Behind a window in the end panel of a pallet shuttle sits an optical sensor that measures the distance to the next stored pallet. Pallets stand higher than the shuttle, so it must look 12° upward. This part holds it.

Datum: the window's middle, on the panel's inner face.

- The panel has two M4 studs, 35 below the datum, at 28 to the left and 27 to the right.
- Two other windows have studs at 29 and 16, and at 16 and 39. One foot pattern should suit all three.
- The sensor is 50 wide and 30 deep and weighs 70 g. Its base lies 22 below its optical axis, with two M4 threads 18 to each side and 20 behind the panel.
- Dry air, down to −30 °C, with the jolts of travel.
- 800 a year.

With a 70 g sensor the aim matters more than the strength. One bend sets the aim: the shelf falls 12° away from the panel, so the sensor's face tips up by the same angle. That makes a bend of 102° where a level shelf would have 90.

The part is laser-cut from 1.9 mm galvanised sheet and bent once. The sheet brings its own protection, so no coating follows.

The shelf is 54 mm wide, 4 more than the sensor, and 30 long, the same as its depth, with two 4.5 mm holes for its screws. The foot is 92 × 15 mm. Its two slots run from 16 to 39 mm on each side of the middle, which takes the stud pairs of all three windows. The same foot therefore serves everywhere. The flat blank does not: with a bend of 102° the screw holes lie 1.2 mm nearer to the slots in the flat than with one of 90°, so the aimed bracket is cut to its own pattern. The slots also let the sensor be centred behind the glass before the nuts are tightened.

CAD program (FreeCAD, mm):

```python
"""Aimed bracket."""

import math
import FreeCAD as App
import Part
from FreeCAD import Vector

T2 = 1.9
T3 = 3.04
T5 = 4.76
T6 = 6.35
BEND_R = {T2: 2, T3: 3.2, T5: 5, T6: 8}  # inside radius for each gauge
CLEAR = {3: 3.4, 4: 4.5, 5: 5.5, 6: 6.6, 8: 9, 10: 11, 12: 13.5}  # clearance holes
WINDOW_STUDS, STUD_DROP = ((-29, 16), (-28, 27), (-16, 39)), 35
SHELF_DROP, SHELF_W, SHELF_L, SENSOR_SCREW = 22, 54, 30, (18, 20)  # sensor bracket
AIM = 12  # the middle sensor of each end looks so many degrees up, and measures the way to the next stored pallet


def folded(aim, t):
    """The section of a bent sheet: the shelf, the bend and the upright down to the studs."""
    x = -SHELF_W / 2
    inner, outer = BEND_R[t], BEND_R[t] + t
    bend_z = -SHELF_DROP - outer / math.tan(math.radians((90 - aim) / 2))

    def on_bend(radius, angle):
        a = math.radians(angle)
        return Vector(x, outer + radius * math.cos(a), bend_z + radius * math.sin(a))

    up, middle, back = 90 - aim, (270 - aim) / 2, 180
    a = math.radians(aim)
    edge = Vector(x, SHELF_L * math.cos(a), -SHELF_DROP - SHELF_L * math.sin(a))
    under = edge - Vector(0, math.sin(a), math.cos(a)) * t
    foot, foot_in = Vector(x, 0, -STUD_DROP), Vector(x, t, -STUD_DROP)
    return Part.Face(Part.Wire([
        Part.LineSegment(foot, on_bend(outer, back)).toShape(),
        Part.Arc(on_bend(outer, back), on_bend(outer, middle), on_bend(outer, up)).toShape(),
        Part.LineSegment(on_bend(outer, up), edge).toShape(),
        Part.LineSegment(edge, under).toShape(),
        Part.LineSegment(under, on_bend(inner, up)).toShape(),
        Part.Arc(on_bend(inner, up), on_bend(inner, middle), on_bend(inner, back)).toShape(),
        Part.LineSegment(on_bend(inner, back), foot_in).toShape(),
        Part.LineSegment(foot_in, foot).toShape(),
    ]))


def slot(x1, x2, z, width, depth):
    """A slot between two centres, cut along y."""
    r = width / 2
    return Part.Face(Part.Wire([
        Part.LineSegment(Vector(x1, 0, z - r), Vector(x2, 0, z - r)).toShape(),
        Part.Arc(Vector(x2, 0, z - r), Vector(x2 + r, 0, z), Vector(x2, 0, z + r)).toShape(),
        Part.LineSegment(Vector(x2, 0, z + r), Vector(x1, 0, z + r)).toShape(),
        Part.Arc(Vector(x1, 0, z + r), Vector(x1 - r, 0, z), Vector(x1, 0, z - r)).toShape(),
    ])).extrude(Vector(0, depth, 0))


def on_shelf(aim):
    """From a level shelf to one that is bent so many degrees further."""
    return App.Placement(Vector(0, 0, 0), App.Rotation(Vector(1, 0, 0), -aim), Vector(0, 0, -SHELF_DROP))


aim = AIM

reach = max(abs(x) for pair in WINDOW_STUDS for x in pair)
least = min(abs(x) for pair in WINDOW_STUDS for x in pair)

shelf = folded(aim, T2).extrude(Vector(SHELF_W, 0, 0))

plate = Part.makeBox(2 * reach + 14, T2, 15, Vector(-reach - 7, 0, -STUD_DROP - 7.5))
plate = plate.makeFillet(3, [e for e in plate.Edges if e.BoundBox.YLength > T2 / 2])

bracket = shelf.fuse(plate).removeSplitter()

cuts = [
    slot(-reach, -least, -STUD_DROP, CLEAR[4], T2),
    slot(least, reach, -STUD_DROP, CLEAR[4], T2),
]
for way in (-1, 1):
    hole = Part.makeCylinder(CLEAR[4] / 2, 3 * T2,
                             Vector(way * SENSOR_SCREW[0], SENSOR_SCREW[1], -SHELF_DROP - 2 * T2))
    cuts.append(hole.transformed(on_shelf(aim).toMatrix()))

result = bracket.cut(cuts).removeSplitter()
Part.show(result)
```
